Needed: 200 a year of a small key that stops a sliding mast from turning inside its column. The key is fitted from outside, through the column's slot. The datum is the end face of a steel boss on the mast, measured outward in mm.

- Boss: 6.9 diameter, tapped M2.5 on its axis.
- Column wall, aluminium: from 1.0 to 2.75, with a vertical slit 4 wide.
- Outside the slit lies a trough 10.2 wide, with its floor at 2.75. The column's crown is at 4.65, and nothing may stand above that height.
- Travel: 305 up and down, dry, 20 double strokes a day.
- Side load on the slit's flank: 16 N when the drive stalls; 140 N when someone tightens a clamp on the mast by hand.
- Turning play should be small.

The key rubs dry on aluminium, so I choose phosphor bronze and turn it from bar.

The slit is 4 mm wide, but a countersunk M2.5 head needs 5.7 mm. So the part has two widths. Two milled flats leave a blade 3.8 mm wide and 6.9 mm long, with 0.1 mm of play a side. Above it is a round head, 9.6 mm across and 1.5 mm thick, which holds the countersink and rides in the trough.

The part is 4.6 mm high, so its face stays just below the height of the column's crown. The head's underside is at 3.1 mm, 0.35 mm clear of the trough's floor. At the sides, a 10 mm head would have 0.1 mm of play, no more than the blade, and it lies farther from the mast's axis. So when the mast turns, it would meet the trough's wall first and take the load on a line. At 9.6 mm across the head has 0.3 mm a side, so that only the blade touches.

The blade's ends are round, so its flats are 5.8 mm long, and they bear on 1.75 mm of wall. At 140 N the pressure is 140 / (5.8 × 1.75) = 14 MPa, and at motor stall under 2 MPa. The flats are cut while the bar still holds the part.

The model, in OpenSCAD:

```openscad
// Key bush. Two flats leave a blade along x, which slides on the slit's flanks.

$fn = 96;

SMALL_EDGE = 0.3;
CLEAR = 2.6;  // clearance hole for an M2.5 screw

// the bush that runs in the slot; its head clears the trough's walls
KEY_D = 6.9;
KEY_BLADE = 3.8;
KEY_L = 4.6;
KEY_HEAD_D = 9.6;
KEY_HEAD_H = 1.5;
KEY_SINK = 5.7;

eps = 0.01;

// The round shank, chamfered at its foot and let into the head.
module shank() {
    rotate_extrude()
        polygon([
            [0, 0],
            [KEY_D / 2 - SMALL_EDGE, 0],
            [KEY_D / 2, SMALL_EDGE],
            [KEY_D / 2, KEY_L - KEY_HEAD_H + eps],
            [0, KEY_L - KEY_HEAD_H + eps]
        ]);
}

// The shank between its two flats.
module blade() {
    intersection() {
        shank();
        translate([-KEY_D, -KEY_BLADE / 2, -eps])
            cube([2 * KEY_D, KEY_BLADE, KEY_L]);
    }
}

// The round head, chamfered at its top.
module head() {
    rotate_extrude()
        polygon([
            [0, KEY_L - KEY_HEAD_H],
            [KEY_HEAD_D / 2, KEY_L - KEY_HEAD_H],
            [KEY_HEAD_D / 2, KEY_L - SMALL_EDGE],
            [KEY_HEAD_D / 2 - SMALL_EDGE, KEY_L],
            [0, KEY_L]
        ]);
}

// The through hole with its 90 degree countersink.
module screw_hole() {
    rotate_extrude()
        polygon([
            [0, -eps],
            [CLEAR / 2, -eps],
            [CLEAR / 2, KEY_L - (KEY_SINK - CLEAR) / 2],
            [KEY_SINK / 2 + eps, KEY_L + eps],
            [0, KEY_L + eps]
        ]);
}

difference() {
    union() {
        blade();
        head();
    }
    screw_hole();
}
```
